We need the rotor shaft of a servo motor: 9.54 N m peak, 4500 rpm. Stations run rearward from the motor's mounting face.

- Customer's coupling: 24 h6 from −45 to −5, key 8 × 7 × 32 centred at −26, M8 end thread to DIN 332 D. It pulls 686 N radially at −26 and 196 N axially.
- Seal lip on 30 mm, −2.5 to 4.5.
- Bearings: 30 bore, 6.5 to 22.5, and 20 bore, 132.8 to 146.8; a circlip outside each.
- Eight magnets, 35 to 83, 13 wide, flat bases 18.2 from the axis; they need an iron path behind them.
- Balance rings, 36 bore, 4 wide, against both ends of the magnets.
- Brake hub: 26 H7 bore, 93 to 106.5, key 6 × 6 × 12.
- Brake magnet: 27 bore, 111 to 132.
- Encoder coupling: split tongue, 14 long, from 147 to its disc at 151. It is 4.09 wide over a stiff lug and a sprung leaf, which a 4 mm slot presses in, so that there is no backlash; the slot's flanks within 0.012.

Yearly need: 10,000.

The shaft and the magnets' core are one piece of C45, turned from bar. The steel carries the flux, and there is no joint to slip or run out.

The core is 39.6 mm across, with eight milled seats 13.1 mm wide, which leaves 0.05 mm for adhesive on each side of a magnet. From the core the diameters fall towards both ends, so every ring, bearing and hub slides on from its own end. The journals are 30.01 and 20.01 mm; the brake hub's seat is 26.03 mm for a shrink fit. The neck behind it is 25 mm and clears the brake magnet by 1 mm all round.

Strength is not critical. At the 23.4 mm relief groove by the front shoulder, 686 N × 21 mm gives 11 MPa.

The seal track is hardened, and the seats are ground. The rear slot is 4 mm wide and deep, with a 30° lead-in that guides the coupling's tongue.

The part in CadQuery (millimetres):

```python
"""Shaft."""

import math
import cadquery as cq

LEAD_IN = 0.5  # chamfer of seats and ends
PRESS = 0.06
KEY_FIT = 0.02
TAP_DRILL = {2: 1.6, 3: 2.5, 4: 3.3, 5: 4.2, 8: 6.8}
PITCH = {2: 0.4, 3: 0.5, 4: 0.7, 5: 0.8, 8: 1.25}
FLANGE_T = 10
FRONT_BEARING = (30, 62, 16)
FRONT_BEARING_Z = 6.5
FRAME_L = 88
STACK_Z, SHEETS, SHEET_T = 35, 96, 0.5
STACK_L = SHEETS * SHEET_T
SHAFT_OUT, END_D, END_L = 45, 24, 40
KEY, KEY_Z, KEY_DEPTH = (8, 7, 32), -26, 4
END_THREAD, END_CENTRE, REAR_CENTRE = (8, 19), 12, 8  # M8 to DIN 332 D, for an end screw or a fitting tool; 60 degree centres
COLLAR_D, CORE_D, HUB_SEAT_D, NECK_D, SHAFT_REAR = 36, 39.6, 26, 25, 150.5
JOURNAL_FIT, HUB_FIT, RELIEF_W, RELIEF_DEPTH = 0.01, 0.03, 1.6, 0.3  # k5, r6
HUB_KEY, HUB_KEY_DEPTH = (6, 6, 12), 3.5
CIRCLIP = {30: (28.6, 1.5), 20: (19, 1.2)}  # DIN 471 groove and thickness
POLES = 8
MAGNET_W = 13
SEAT_FLOOR = 18.2
BOND = 0.05
BRAKE_HUB_L = 13.5
BRAKE_HUB_Z = 93
WALL_Z = 34
REAR_BEARING = (20, 47, 14)
REAR_BEARING_IN = 0.8
COUPLING_D = 16
TONGUE_W = 4
TONGUE_DEPTH = 4
MOUTH_DEPTH, MOUTH_ANGLE = 2, 30  # the slot's lead-in catches 9 degrees, and leaves the root of the tongue's sprung leaf free
FRAME_END = FLANGE_T + FRAME_L
FRONT_SHOULDER = FRONT_BEARING_Z + FRONT_BEARING[2]
STACK_END = STACK_Z + STACK_L
REAR_BEARING_Z = FRAME_END + WALL_Z + REAR_BEARING_IN


def lean(height, angle):
    return height * math.tan(math.radians(angle))


def section(points, z=0):
    """Half a section through z, as (radius, z)."""
    return cq.Workplane("XZ", origin=(0, 0, z)).polyline(points).close()


def roof(height, z):
    """The level plane at this height over a round piece's axis: its x runs rearward, its y across."""
    return cq.Plane(origin=(0, height, z), xDir=(0, 0, 1), normal=(0, 1, 0))


def drill_depth(size, thread):
    return thread + 2 * PITCH[size]


def tapped(z, size, thread):
    """Blind tapped hole on the axis, sunk rearward from the face at z."""
    core, depth = TAP_DRILL[size] / 2, drill_depth(size, thread)
    hole = [(0, 0), (size / 2, 0), (size / 2, thread), (core, thread), (core, depth), (0, depth + lean(core, 31))]
    return section(hole, z).revolve(360, (0, 0), (0, 1))


def coupling_slot(z):
    """The room of a slot for the coupling's tongue, with its lead-in, sunk from the face at z."""
    half = TONGUE_W / 2
    flank_line = [(half, -TONGUE_DEPTH), (half, -MOUTH_DEPTH), (half + lean(MOUTH_DEPTH, MOUTH_ANGLE), 0)]
    return section([*flank_line, *[(-x, level) for x, level in flank_line[::-1]]], z).extrude(COUPLING_D, both=True)


HUB_END = BRAKE_HUB_Z + BRAKE_HUB_L
REAR_CLIP_Z = REAR_BEARING_Z + REAR_BEARING[2]
FRONT_JOURNAL, REAR_JOURNAL = FRONT_BEARING[0] + JOURNAL_FIT, REAR_BEARING[0] + JOURNAL_FIT
SHAFT_STEPS = [(END_D, -SHAFT_OUT, END_L - SHAFT_OUT), (FRONT_JOURNAL, END_L - SHAFT_OUT, FRONT_SHOULDER), (COLLAR_D + PRESS, FRONT_SHOULDER, STACK_Z), (CORE_D, STACK_Z, STACK_END),
               (COLLAR_D + PRESS, STACK_END, BRAKE_HUB_Z), (HUB_SEAT_D + HUB_FIT, BRAKE_HUB_Z, HUB_END), (NECK_D, HUB_END, REAR_BEARING_Z), (REAR_JOURNAL, REAR_BEARING_Z, SHAFT_REAR)]
SHAFT_GROOVES = [(END_D - 2 * RELIEF_DEPTH, END_L - SHAFT_OUT - RELIEF_W, RELIEF_W), (CIRCLIP[30][0], FRONT_BEARING_Z - CIRCLIP[30][1] - 0.1, CIRCLIP[30][1] + 0.1),
                 (FRONT_BEARING[0] - 2 * RELIEF_DEPTH, FRONT_SHOULDER - RELIEF_W, RELIEF_W),
                 (REAR_BEARING[0] - 2 * RELIEF_DEPTH, REAR_BEARING_Z, RELIEF_W), (CIRCLIP[20][0], REAR_CLIP_Z, CIRCLIP[20][1] + 0.1)]
KEYWAYS = [(KEY, KEY_Z, END_D, KEY_DEPTH), (HUB_KEY, BRAKE_HUB_Z + BRAKE_HUB_L / 2, HUB_SEAT_D, HUB_KEY_DEPTH)]
SEAT_W = MAGNET_W + 2 * BOND


def stepped(steps):
    """The outline of a stepped shaft, with a lead-in on every shoulder that is high enough; a very low one is all lead-in."""
    points = []
    for k, (d, z0, z1) in enumerate(steps):
        before, after = steps[k - 1][0] if k else 0, steps[k + 1][0] if k + 1 < len(steps) else 0
        points += [(d / 2 - LEAD_IN, z0), (d / 2, z0 + LEAD_IN)] if d - before > 4 else [(d / 2, z0)]
        points += [(d / 2, z1 - LEAD_IN), (d / 2 - LEAD_IN, z1)] if d - after > 4 else [(d / 2, z1 - 2 * LEAD_IN * (0 < d - after < 3 * LEAD_IN))]
    return points


front, rear = END_CENTRE / 2, REAR_CENTRE / 2
shaft = section(
    [(0, lean(front, 60) - SHAFT_OUT), (front, -SHAFT_OUT), *stepped(SHAFT_STEPS), (rear, SHAFT_REAR), (0, SHAFT_REAR - lean(rear, 60))]
).revolve(360, (0, 0), (0, 1))
shaft = shaft.cut(tapped(-SHAFT_OUT, *END_THREAD))

for d, z, width in SHAFT_GROOVES:
    shaft = shaft.cut(cq.Workplane("XY", origin=(0, 0, z)).circle(CORE_D / 2).circle(d / 2).extrude(width))

for key, z, d, depth in KEYWAYS:
    shaft = shaft.cut(cq.Workplane(roof(d / 2 - depth, z)).slot2D(key[2], key[0] - KEY_FIT).extrude(key[1]))

seats = (
    cq.Workplane("XY", origin=(0, 0, STACK_Z))
    .polarArray(SEAT_FLOOR, 0, 360, POLES)
    .rect(SEAT_W, SEAT_W, centered=(False, True))
    .extrude(STACK_L)
)
shaft = shaft.cut(seats)
shaft = shaft.cut(coupling_slot(SHAFT_REAR))

result = shaft
```
